This ring is the outer shell of a gearless outer-rotor motor and carries its magnets. Measure from its back end face; the two end covers sit on faces 36 mm apart. The back cover enters 1.5 mm with a 117.96 mm spigot, the front cover 1.5 mm with a 118.96 mm one. Each cover has six 3.4 mm holes on a 125.5 mm circle, the back set turned 30 degrees from the front.

The 40 magnet poles form a bonded ring, 118.94 mm outside, 114 mm inside and 18 mm long. It must start 5.5 mm from the back face, and its flux returns through your part. In some motors a wheel rim with a 132.1 mm bore slides over the outside. Peak torque is 17 Nm. The motor runs indoors, in the dry. We need 1,200 a year.

The flux has to return through this ring, so it is mild steel. I turn it from thick-walled tube, which avoids boring out a solid bar.

The rim sets the outside at 132 mm. With a 119 mm bore the wall behind the magnets is 6.5 mm. Half a pole pitch is π x 114/80 = 4.5 mm, so the flux has room. The back 5.5 mm is bored to 118 mm instead. That fits the smaller spigot and leaves a 0.5 mm ledge, against which the magnets stop while the adhesive sets.

Six M3 threads in each end, 7.5 mm deep, sit in the middle of the wall with at least 1.75 mm of steel on either side. At 17 Nm each screw position carries only 17/0.06275/6 = 45 N. A groove 2 mm wide and 0.7 mm deep runs round the outside from 24 mm, just past the magnets. Blackening slows rust without upsetting the fits.

The model, in CadQuery:

```python
"""Rotor ring."""

import cadquery as cq

LEAD_IN = 0.5
PITCH = 0.5
MOTOR_R = 66
RING_Z, RING_L, RING_IN_R, RING_SCREW_R = 7.5, 36, 59.5, 62.75
RING_SEAM = (24, 2, 0.7)  # height, width, depth
LEDGE_R = 59  # the magnets stop on this step in the ring's bore
STATOR_Z = 13.5
MAGNET_OVER = 0.5
BACK_TURN = 30  # the back cover's screws stand between the output cover's
SCREW_D, THREAD_DEPTH = 3, 7.5


def drill(body, z, way, first):
    """Six blind tapped holes from height z, up (way 1) or down (way -1)."""
    spots = cq.Workplane("XY", origin=(0, 0, z)).polarArray(RING_SCREW_R, first, 360, 6)
    thread = spots.circle(SCREW_D / 2).extrude(way * THREAD_DEPTH)
    pilot = spots.circle((SCREW_D - PITCH) / 2).extrude(way * (THREAD_DEPTH + 3 * PITCH), combine=False)
    return body.cut(thread).cut(pilot)


LEDGE_Z = STATOR_Z - MAGNET_OVER - RING_Z
# The bore has a lead-in at each end
RING_BORE = [
    (LEDGE_R + LEAD_IN, 0),
    (LEDGE_R, LEAD_IN),
    (LEDGE_R, LEDGE_Z),
    (RING_IN_R, LEDGE_Z),
    (RING_IN_R, RING_L - LEAD_IN),
    (RING_IN_R + LEAD_IN, RING_L),
]

ring = (
    cq.Workplane("XZ")
    .polyline([(MOTOR_R, RING_L), (MOTOR_R, 0), *RING_BORE])
    .close()
    .revolve(360, (0, 0, 0), (0, 1, 0))
)

z, width, depth = RING_SEAM
seam = cq.Workplane("XY", origin=(0, 0, z)).circle(MOTOR_R + 1).circle(MOTOR_R - depth).extrude(width)
ring = ring.cut(seam)

ring = drill(ring, RING_L, -1, 0)
ring = drill(ring, 0, 1, BACK_TURN)

result = ring
```
